- Job: a cover on each side of a patrol robot's head. It hides the pivot's screws and frames a lit lens.
- Datum: the nodding axis, on the flat side of the head; x forward.
- Head: the flat runs from x = −128 to 98. Four screws lie sunk in it on a 41 mm circle, in 8.5 mm holes. They must be reachable again when the head is taken apart.
- Lens: a disc of 66 mm diameter with a tapering tail that ends at x = −85. It reaches from 4 to 9 mm off the head. A flange 2 mm wider all round and 1.2 mm thick sits at its back, 2.8 to 4 mm off the head. The lens goes in from behind.
- No load but hands and a cleaning cloth; rain and sun.
- Left and right sides are mirror images.
- 40 a year.

The lens sets the depths. Its flange ends 4 mm off the head, so the ear has a 4 mm hollow behind and a 4 mm face in front, 8 mm in all. The flange is glued against the back of the face and cannot fall outward.

The outline is a 102 mm circle drawn out to a 44 mm rounded tail that ends at x = −122, still on the flat. A rim 6 mm wide is left round the hollow. It takes mounting tape, which holds the ear and can be peeled off to reach the screws.

The opening is 0.2 mm larger than the lens all round. A 5 mm radius on the outer edge leaves nothing there for fingers or cloth to catch. The lens stands 1 mm out of the face. Its disc is bevelled down to the face, but the tail's edge is square and a cloth can still catch on it. The lens must get the same 1 mm bevel round its tail.

The shape is symmetrical about its length, so one piece fits both sides. Forty a year do not pay for a mould. It is printed in PA12 powder, filled and painted.

The model, in build123d:

```python
"""Ear."""

import math
from functools import cache
from build123d import *

EAR_R, EAR_TAIL, EAR_T = 51, (-100, 22), 8


def drop(big, small, apart, plane=Plane.XY):
    """A circle at the origin and a smaller one at x = apart, joined by their tangents."""
    c = (big - small) / apart
    s = math.sqrt(1 - c * c)
    way = math.copysign(1, apart)
    a, b, d, e = (big * c, big * s), (apart + small * c, small * s), (apart + small * c, -small * s), (big * c, -big * s)
    face = Face(Wire([Edge.make_line(a, b), Edge.make_three_point_arc(b, (apart + way * small, 0), d), Edge.make_line(d, e), Edge.make_three_point_arc(e, (-way * big, 0), a)]))
    return plane * (face if face.normal_at().Z > 0 else -face)


@cache
def make_ear():
    tail, tail_r = EAR_TAIL
    with BuildPart() as ear:
        extrude(drop(EAR_R, tail_r, tail), EAR_T)
        fillet(ear.faces().sort_by(Axis.Z)[-1].edges(), 5)
        extrude(drop(EAR_R - 6, tail_r - 6, tail), EAR_T - 4, mode=Mode.SUBTRACT)
        extrude(ear_light(0.2), EAR_T, mode=Mode.SUBTRACT)
    return ear.part


def ear_light(more=0):
    """A disc with a tail."""
    with BuildSketch() as light:
        Circle(33 + more)
        add(drop(22 + more, 7 + more, -78))
    return light.face()


result = make_ear()
```
